A measuring machine's moving leg steps over a fixed dust band, and this part carries the leg above it, bringing 2.3 kN from an upper tube of 140 × 240 mm with 6 mm walls to a lower one of 180 × 260 mm with 8 mm walls, both centred. Heights count from the band's upper face: the lower tube ends at 2 mm, with its end walls notched away over 163 mm of width, and two fixed cover lips, 150 mm apart across the leg, hang down to 11.5 mm. The part travels between band and lips, 100 times a year a new one is built, and it sees only room air.

Between the lower tube and the covers' lips there are 9.5 mm. An 8 mm plate uses most of that and leaves 1.5 mm for the run under the lips. I would not go thicker, because welding pulls the plate a little.

The plate has to bend, since the upper tube's side walls stand 19 mm inside the lower ones and the notched end walls give no support in the middle. Half the load on each side makes 1150 × 19 = 21,900 N mm. Over the upper tube's length of 240 mm that is about 9 MPa, little enough to keep the leg stiff.

The outline follows the lower tube, 180 × 260 mm with 16 mm corners, so the edges meet for the weld. In the middle is an opening of 90 × 170 mm, which stays 19 mm inside the upper tube's side walls. S235 is cut by laser and welds to both tubes.

CAD program (build123d, mm):

```python
"""Leg deck. z = 0 lies 101.5 mm below the dust band's upper face."""

from build123d import *

CUT = Mode.SUBTRACT
SHEET = 1.5
HEAVY_SHEET = 2
RAIL_H = 100
GUIDE_TOP = 225
BAND_BAR = 20
BAND_TOP = GUIDE_TOP - SHEET - HEAVY_SHEET - BAND_BAR
PLINTH = (180, 260)
PLINTH_WALL = 8
DECK_T = 8
DECK_GAP = 2


def both(size, middle=0):
    return (middle - size / 2, middle + size / 2)


DECK_UNDER = BAND_TOP - RAIL_H + DECK_GAP


def sketch_plane(axis, span):
    """The plane across an axis where a span begins; its points are (y, z), (x, z) or (x, y)."""
    return {"X": Plane.YZ.offset(min(span)), "Y": Plane.XZ.offset(-max(span)), "Z": Plane.XY.offset(min(span))}[axis]


def outline(points, radii):
    with BuildSketch() as sketch:
        Polygon(*points, align=None)
        for point, radius in zip(points, radii):
            if radius:
                fillet(sketch.vertices().sort_by_distance(Vector(point))[0], radius)
    return sketch.sketch


def pull(sketch, axis, span, mode=Mode.ADD):
    plane = sketch_plane(axis, span)
    extrude(plane * sketch, amount=max(span) - min(span), dir=plane.z_dir, mode=mode)


def prism(axis, points, span, radius=0, mode=Mode.ADD):
    pull(outline(points, radius if isinstance(radius, list) else [radius] * len(points)), axis, span, mode)


def rectangle(u, v):
    return [(min(u), min(v)), (max(u), min(v)), (max(u), max(v)), (min(u), max(v))]


def block(x, y, z, radius=0, mode=Mode.ADD):
    prism("Z", rectangle(x, y), z, radius, mode)


with BuildPart() as deck:
    z = (DECK_UNDER, DECK_UNDER + DECK_T)
    block(both(PLINTH[0]), both(PLINTH[1]), z, 2 * PLINTH_WALL)
    block(both(90), both(170), z, 20, CUT)

result = deck.part
```
